The fixed friction face of a motor's holding brake, which also joins the brake to the motor's housing. Angles are about the shaft axis; the datum face lies on the housing.

- Housing: a 75.2 mm register. A felt ring, 29.8 mm outside, stands 0.2 mm out of its seat and must be shut in.
- A splined hub, 23 mm over its teeth, turns inside the plate.
- A friction ring, 46 to 58 mm, presses on the far face with 354 N.
- M4 socket screws into the housing, on a 66 mm circle at 33°, 147° and 270°; 7 mm heads on the far side.
- Spacers, 6 mm across, stand on the far face on the same circle at 70°, 193° and 310°. M3 countersunk screws, 6.72 mm heads, hold them from the datum side, and must not stand proud.
- Brake torque to pass on: up to 8.3 N m, at the lining's highest friction of 0.45.
- Make 20,000 a year.

A flat steel ring does this job. It is blanked from DC01 strip and ground on both faces, because the friction ring and the spacers both need a flat face to stand on.

The outside is 75 mm, for the 75.2 mm register. The bore is 26 mm: 1.5 mm clear of the turning hub all round, yet small enough to cover the felt ring's outer 1.9 mm and press it into its seat.

The countersinks set the thickness. To lie 0.2 mm under the face, they go 1.86 mm deep, so a 2.8 mm plate keeps 0.94 mm of straight hole under each head. The housing backs the plate, so it need not be stiff alone.

Three 4.5 mm holes take the M4 screws. Their 7 mm heads stay 0.5 mm outside the friction ring. At 33 mm from the axis, 8.3 N m is 252 N over three screws.

The model, in FreeCAD:

```python
"""Counter plate."""

import math
import FreeCAD as App
import Part
from FreeCAD import Vector

CLEAR_M3, CLEAR_M4 = 3.4, 4.5
BRAKE_D, BRAKE_PCD = 75, 66
MOUNT_ANGLES, SPACER_ANGLES = (33, 147, 270), (70, 193, 310)  # uneven, so that the brake goes together and on in one position
PLATE_T, PLATE_BORE = 2.8, 26  # it also holds the felt ring in its seat
PLATE_SINK = 0.2  # countersunk heads lie under the face


def spun(point, degrees):
    """A point of the xy plane, turned about the axis."""
    c, s = math.cos(math.radians(degrees)), math.sin(math.radians(degrees))
    return (point[0] * c - point[1] * s, point[0] * s + point[1] * c)


BRAKE_MOUNTS = [spun((BRAKE_PCD / 2, 0), angle) for angle in MOUNT_ANGLES]
BRAKE_SPACERS = [spun((BRAKE_PCD / 2, 0), angle) for angle in SPACER_ANGLES]


def ring(outside, bore, height):
    return Part.makeCylinder(outside / 2, height).cut(Part.makeCylinder(bore / 2, height))


CSK_HEAD = 6.72  # ISO 10642 M3

plate = ring(BRAKE_D, PLATE_BORE, PLATE_T)
for x, y in BRAKE_MOUNTS:
    plate = plate.cut(Part.makeCylinder(CLEAR_M4 / 2, PLATE_T, Vector(x, y, 0)))

sink_r = CSK_HEAD / 2 + PLATE_SINK
for x, y in BRAKE_SPACERS:
    plate = plate.cut(Part.makeCylinder(CLEAR_M3 / 2, PLATE_T, Vector(x, y, 0)))
    # 90 degree countersink, open at the lower face
    plate = plate.cut(Part.makeCone(sink_r, 0, sink_r, Vector(x, y, 0)))

result = plate
Part.show(result)
```
